The side walls of our robot's hull carry the wheels and need bracing against each other. Please design the brace that runs across the hull beside each pair of axles; two per robot, 80 a year.

Datum: top of the hull floor, mid-width. The walls' inner faces are at ±135 mm; floor and walls are welded aluminium sheet with weld beads in the corners. The axles cross the walls 32.5 mm above the floor and 30 mm from the brace's motor-side face. A 58 mm round flange sits on each wall there, and the motors' saddles, 17.5 mm high on the floor, reach just as near the brace. Towards the battery, its feet start 8 mm from that same face, at floor level. Shelf rails run 104 mm above the floor.

A kerb pushes a wheel up with 255 N, 49.5 mm outside the wall. Water gets in now and then, and the drains lie on the motor side.

The kerb gives 255 N × 49.5 mm = 12.6 N m, which tries to tilt each wall. A deep, thin plate welded to floor and both walls resists that with little weight. I make it 62 mm high, nearly twice the axle's height, from 1.5 mm 5052 aluminium, which welds to the hull. It is laser-cut with one bend: a 7 mm lip along the top, turned away from the motors, stiffens the free edge. Flanges and saddles come within 1 mm of the motor-side face, so a bead there would foul them: weld the brace only on the battery side, where the feet leave 6.5 mm.

Four 48 × 36 mm windows lighten it. Beside a window the lower strip is 11.5 mm high; with about 51 mm between the strips it carries 250 N, or 14 MPa.

Cut-outs of 5 mm radius at both lower corners clear the hull's weld beads. With a third in the middle, under a solid post between windows, they let water through to the drains.

The model, in CadQuery:

```python
"""Cross member. The origin lies on the floor, on the face toward the motors."""

import cadquery as cq

SHEET, BEND_R = 1.5, 1.5
SIDE_T = 2
HALF_W = 137
CROSS_H = 62
CROSS_LIP = 7
CROSS_RELIEF = 5
CROSS_WINDOW, CROSS_PITCH = (48, 36), 58
WALL_X = HALF_W - SIDE_T
OUTER_R = BEND_R + SHEET

member = (
    cq.Workplane("YZ")
    .moveTo(0, 0)
    .lineTo(0, CROSS_H - OUTER_R)
    .tangentArcPoint((-OUTER_R, CROSS_H), relative=False)
    .lineTo(-CROSS_LIP, CROSS_H)
    .lineTo(-CROSS_LIP, CROSS_H - SHEET)
    .lineTo(-OUTER_R, CROSS_H - SHEET)
    .tangentArcPoint((-SHEET, CROSS_H - OUTER_R), relative=False)
    .lineTo(-SHEET, 0)
    .close()
    .extrude(WALL_X, both=True)
)

windows = (
    cq.Workplane("XZ")
    .center(0, CROSS_H / 2 - SHEET)
    .rarray(CROSS_PITCH, 1, 4, 1)
    .rect(*CROSS_WINDOW)
    .extrude(SHEET)
    .edges("|Y")
    .fillet(10)
)

# clear the hull's seams, and let water run to the drains
reliefs = cq.Workplane("XZ").rarray(WALL_X, 1, 3, 1).circle(CROSS_RELIEF).extrude(SHEET)

result = member.cut(windows).cut(reliefs)
```
